- This gear makes the first 5:1 reduction in a robot's wheel drive.
- It meshes with a hardened 17-tooth pinion, module 1, 20°, no profile shift, at 51 mm centres.
- Datum along the axis: the face of the shaft's end bearing. The pinion's teeth run from 0.5 to 13.5 mm. A 1 mm shim lies against the bearing.
- Shaft: 12 mm, ground, up to a 14.5 mm shoulder that starts 13 mm from the datum, with a 4 × 4 × 10 mm parallel key to DIN 6885.
- Room: a 15 mm shaft runs parallel, 52.5 mm away. Another gear can slide up to 13.5 mm from the datum.
- Torque: 2.5 N m in normal running at 760 rpm; 10 N m, either way, when the brake grabs.
- Runs in grease, in a closed case.
- Two a year.

The ratio and centres settle the teeth: 5 × 17 = 85 at module 1. The tip diameter is 87 mm, which leaves 1.5 mm to the neighbouring shaft.

The gear is 12 mm wide, from 1 to 13 mm. That fills the space between the shim and the shaft's shoulder, 0.5 mm short of the sliding gear, and the pinion overlaps it by 0.5 mm at each side, so a small axial error costs no tooth width.

When the brake grabs, the tooth force is 10 / 0.0425 = 235 N, which is light for this width. The key is the tighter point: 10 / 0.006 = 1,670 N on 1.5 × 6 mm of its side is 185 MPa. Steel carries that, while a plastic gear would not.

I choose 16MnCr5, turned, broached and hobbed soft, then case-hardened to match the pinion. The bore is ground last, because hardening distorts it and the teeth must run true to the shaft.

CAD program (CadQuery, mm):

```python
"""Lay gear."""

import math
import cadquery as cq

LAY_GEAR = (1, 85, 0)
BACKLASH = 0.04
B6001 = (12, 28, 8)
LAY_GEAR_Z = (1, 13)
KEY_LAY = (4, 10, 7)
KEY_DEPTHS = {3: (1.8, 1.4), 4: (2.5, 1.8), 5: (3, 2.3), 6: (3.5, 2.8)}  # DIN 6885: in shaft and hub


def tip_d(gear):
    module, teeth, shift = gear
    return module * (teeth + 2 + 2 * shift)


def tooth_outline(gear, z0):
    """Involute teeth of 20 degrees, the first on +x, running a little past their tips."""
    module, teeth, shift = gear
    pitch, angle = module * teeth / 2, math.radians(20)
    base, root = pitch * math.cos(angle), tip_d(gear) / 2 - 2.25 * module
    tip = root + 2.4 * module
    half = (module * (math.pi / 2 + 2 * shift * math.tan(angle)) - BACKLASH) / (2 * pitch) + math.tan(angle) - angle

    def flank(r, k, side):
        roll = math.acos(base / r)
        a = math.tau * k / teeth + side * (half - math.tan(roll) + roll)
        return (r * math.cos(a), r * math.sin(a))

    middle = (root + tip) / 2
    wire = cq.Workplane("XY", origin=(0, 0, z0)).moveTo(*flank(root, 0, -1))
    for k in range(teeth):
        if k > 0:
            wire = wire.lineTo(*flank(root, k, -1))
        wire = (
            wire.threePointArc(flank(middle, k, -1), flank(tip, k, -1))
            .lineTo(*flank(tip, k, 1))
            .threePointArc(flank(middle, k, 1), flank(root, k, 1))
        )
    return wire.close()


def key_roof(key, d):
    return d / 2 + KEY_DEPTHS[key[0]][1]


def make_lay_gear():
    z0, z1 = LAY_GEAR_Z
    width = z1 - z0
    blank = (
        cq.Workplane("XY", origin=(0, 0, z0))
        .circle(tip_d(LAY_GEAR) / 2)
        .circle(B6001[0] / 2)
        .extrude(width)
        .edges("%CIRCLE")
        .chamfer(0.3)
    )
    teeth = tooth_outline(LAY_GEAR, z0).extrude(width)
    keyway = cq.Workplane("XY", origin=(0, 0, z0)).box(
        key_roof(KEY_LAY, B6001[0]), KEY_LAY[0], width, centered=(False, True, False)
    )
    return blank.intersect(teeth).cut(keyway)


result = make_lay_gear()
```
